Two of these hang under the nose of a mowing robot. The cutting head slides on them, and they take the blow when it meets a trunk. Depths are from the underside of the plastic hull.

- Above: the hull has a 20 mm hole in a wall of about 4 mm, which may be anything from 3.2 to 4.8 mm. On it lies an aluminium bracket with a 9 mm hole. Clamp to the bracket, not to the plastic, and seal the hole.
- The head has two 16.04 mm bushes, 31 mm long over all. It must stop with its top at 27 mm and with its bottom at 108 mm.
- Worst load: 450 N sideways at 92 mm, with 8 N·m in the same sense.
- Rain, dust and grass juice. The head must come off for repair.
- 200 a year.

One turned piece of 6061 is guide, upper stop and mount. The guide is 15.95 mm across. At the shoulder the load bends it with 450 × 0.065 + 8 = 37 N·m, or 94 MPa, well under the alloy's yield.

The shoulder, at 27 mm, is the end of a 30 mm collar and stops the head going up. The lower end, at 108 mm, has an M6 thread for a screw and washer that stop it going down.

A 19 mm spigot passes the hull's hole and bears on the bracket, drawn up by an M8 bolt. It is made 5 mm long, and each is faced at fitting to 0.1 mm more than the wall measured at its hole, so the plastic is not clamped. The thread is 17 mm deep, of which the facing for a 3.2 mm wall leaves 15.3 mm. Round the spigot's foot the collar is cut back by 2.15 mm for a 3 mm O-ring, which is squeezed by 0.75 mm whatever the wall. A spigot of one length, 4 mm, does not suit every hull: in a 4.8 mm wall it ends 0.8 mm short of the bracket and the bolt clamps the plastic, and in a 3.2 mm wall the ring is squeezed by only 0.05 mm and may leak. The surface is anodised, for the bushes and the weather; the faced end is bare, but lies dry above the ring.

The part in FreeCAD (millimetres):

```python
"""Post, as it hangs: z points up, and the hull's underside, from which the depths are measured, is at z = 226 (ARCH_Z)."""

import FreeCAD as App
import Part
from FreeCAD import Vector

PITCH = {3: 0.5, 4: 0.7, 5: 0.8, 6: 1, 8: 1.25}
UP = Vector(0, 0, 1)
DOWN = Vector(0, 0, -1)

CUT_POSE, CUT_LOW, CUT_HIGH = 82, 50, 100
POST_ROOM = 2.15
POST_SPIGOT_L = 5  # as made; each is faced at fitting to 0.1 more than the wall measured at its hole
ARCH_Z = 226
POST_SPIGOT = 19
POST_RING = 24
POST_BOLT = 8  # tightened to 18 N m, so that a post stays seated under the wheels' full push
SLIDER_TOP = 180
SLIDER_UNDER = 151
POST_SHOULDER, POST_END = SLIDER_TOP + 1 + CUT_HIGH - CUT_POSE, SLIDER_UNDER - 1 + CUT_LOW - CUT_POSE
POST_OUT = [(15, POST_END), (15.95, POST_END + 0.8), (15.95, POST_SHOULDER), (29, POST_SHOULDER), (30, POST_SHOULDER + 0.5), (30, ARCH_Z - POST_ROOM), (POST_RING, ARCH_Z - POST_ROOM), (POST_RING, ARCH_Z),
            (POST_SPIGOT, ARCH_Z), (POST_SPIGOT, ARCH_Z + POST_SPIGOT_L - 0.3), (POST_SPIGOT - 0.6, ARCH_Z + POST_SPIGOT_L)]


def turned(outside):
    """A solid of revolution about z from an outline (diameter, z)."""
    corners = [(0, outside[0][1]), *outside, (0, outside[-1][1])]
    points = [Vector(d / 2, 0, z) for d, z in corners]
    face = Part.Face(Part.makePolygon(points + points[:1]))
    return face.revolve(Vector(0, 0, 0), Vector(0, 0, 1), 360)


def drilled(holes):
    """What drills and taps take away. A blind thread has two pitches of core hole under it."""
    cuts = []
    for at, along, d, depth, tap in holes:
        core, floor = d - tap, depth + 2 * tap
        cut = turned([(d, -1), (d, depth), (core, depth), (core, floor), (0.2, floor + 0.3 * core)])
        cut.Placement = App.Placement(at, App.Rotation(UP, along))
        cuts.append(cut)
    return cuts


# at, along, d, depth, tap
POST_HOLES = [(Vector(0, 0, POST_END), UP, 6, 13, PITCH[6]),
              (Vector(0, 0, ARCH_Z + POST_SPIGOT_L), DOWN, POST_BOLT, 17, PITCH[POST_BOLT])]


def make_post():
    post = turned(POST_OUT)
    for hole in drilled(POST_HOLES):
        post = post.cut(hole)
    return post


result = make_post()
Part.show(result)
```
